One of two side members under the lifting deck of a hospital cart carrier. All positions are from its middle.

- A cart of 500 kg stands on the two members. At worst it touches only near their four ends, 555 mm out, with its mass 100 mm to one side: 1.72 kN on each end of one member.
- Supports: two 10 mm steel plates meet its inner side, from 122 to 274 mm each way. The lift pushes up through these, 238 mm from the middle.
- End members, 50 mm wide, close the frame at both ends; the frame is 1,118 mm long.
- Above: a 2 mm deck sheet, held down by M4 screws at 0, ±240 and ±480 mm.
- Outside: an edge profile is bonded to its side.
- Height: 27 mm between the deck sheet and the screw heads on the body below, with the lift down. The carrier drives under a cart like this, and the lift then rises by up to 88 mm.
- 240 a year.

The member overhangs the lift at both ends, so its middle must bear 1,720 N × 317 mm = 545 N m. Height is scarce, so the section grows sideways.

Box tube of 50 × 25 × 4 mm, laid flat, has a section modulus of about 3,540 mm³ with its round corners. That gives some 154 MPa in S235, or 165 MPa at the middle screw's hole, where about 3,300 mm³ are left, and its ends sink 4 to 6 mm. With the lift down and no cart on it, it leaves 2 mm over the screw heads below. The sinking ends would use that up, so the lift must be at least 5 mm up when it takes a cart's weight. Standard tube needs only a saw and a drill, and mild steel welds to the plates and end members without special care.

It is sawn to 1,118 mm, the frame's full length, so that the end members butt against its inner side and the outside stays one straight face for the bonded edge.

Five M4 threads go through the upper wall only. Four millimetres of steel is nearly six turns, so no nuts or inserts are needed, and the lower wall stays whole.

The model, in CadQuery:

```python
"""Long tube."""

import cadquery as cq

DECK_L = 1140
DECK_W = 572
STRIP_X = 250
STRIP_SCREW_YS = (-480, -240, 0, 240, 480)
TUBE = (50, 25, 4)

RIM_T = DECK_W / 2 - STRIP_X - TUBE[0] / 2
CARRIER_L = DECK_L - 2 * RIM_T
length = CARRIER_L
tapped = STRIP_SCREW_YS

w, h, wall = TUBE
bore = cq.Workplane("XY").box(length, w - 2 * wall, h - 2 * wall).edges("|X").fillet(wall / 2)
tube = (
    cq.Workplane("XY")
    .box(length, w, h)
    .edges("|X")
    .fillet(1.5 * wall)
    .cut(bore)
    .faces(">Z")
    .workplane(origin=(0, 0, 0))
    .pushPoints([(x, 0) for x in tapped])
    .hole(4, wall)
)

result = tube
```
